- Removable cover over a service opening in the side of a refuse box; behind it run the box's leads. One on each side, 400 a year.
- Datum: x and z in the plane of the flat side skin, which is 3 mm thick.
- Opening: x 15.5 to 464.5, z 548.5 to 726.5. Corner radii 5.5, but 15.5 at the top front.
- A ledge flush with the skin's back supports the cover along its rear edge, up to x = 31, and along the top, down to z = 689.
- A captive M6 screw with a coin slot goes into the ledge at x = 240, z = 705.
- It is taken off by hand, with gloves on, and should lie flush.
- Loads: only wind and handling. Sun, rain, −20 to 45 °C.

Opening and ledge are flat, so the cover is too: 3 mm ASA sheet, coloured through, cut to outline on a router. No mould is needed, and the cut edge has the same colour as the face. A laser would melt and brown that edge, and ASA gives off hydrogen cyanide under it. On the ledge, 3 mm brings it flush with the skin.

It measures 446 × 175 mm, which leaves a gap of 1.5 mm all round. The corners, 14 mm at the top front and 4 mm at the other three, keep that gap even. Cover and skin are both plastic and grow alike, so the gap need not be larger.

One 6.6 mm hole takes the captive screw. Once that is loose, a flush plate offers no grip, so I cut a finger pull 50 mm below it: 18 mm high, 44 mm wide at the top and 28 at the bottom. It lies 24 mm under the ledge, so that a fingertip can hook behind the sheet.

The outline has no left or right version; the same piece is turned over for the other side.

The model, in OpenSCAD:

```openscad
// Box hatch, drawn lying flat: y here is the height z on the box, and z runs through the sheet.

$fn = 96;

SKIN = 3;
BOX_HATCH = [[17, 550, 4], [463, 550, 4], [463, 725, 14], [17, 725, 4]];
BOX_LOCK = [240, 705];
BOX_PULL = [240, 655];
FINGER_PULL = [[-14, -8, 4], [14, -8, 4], [22, 10, 4], [-22, 10, 4]];
CLEAR_M6 = 6.6;
eps = 0.01;

function xy(c) = [c[0], c[1]];
function unit(v) = v / norm(v);

// A flat convex face through corners [x, y, radius].
module outline(corners) {
    n = len(corners);
    hull()
        for (k = [0 : n - 1]) {
            p = xy(corners[k]);
            r = corners[k][2];
            a = unit(xy(corners[(k + n - 1) % n]) - p);
            b = unit(xy(corners[(k + 1) % n]) - p);
            half = acos(a * b) / 2;
            translate(p + unit(a + b) * r / sin(half))
                circle(r);
        }
}

// Holes of diameter d down through a sheet of thickness t.
module drill(d, t, spots) {
    for (at = spots)
        translate([at[0], at[1], -eps])
            cylinder(d = d, h = t + 2 * eps);
}

difference() {
    linear_extrude(SKIN)
        difference() {
            outline(BOX_HATCH);
            translate(BOX_PULL) outline(FINGER_PULL);
        }
    drill(CLEAR_M6, SKIN, [BOX_LOCK]);
}
```
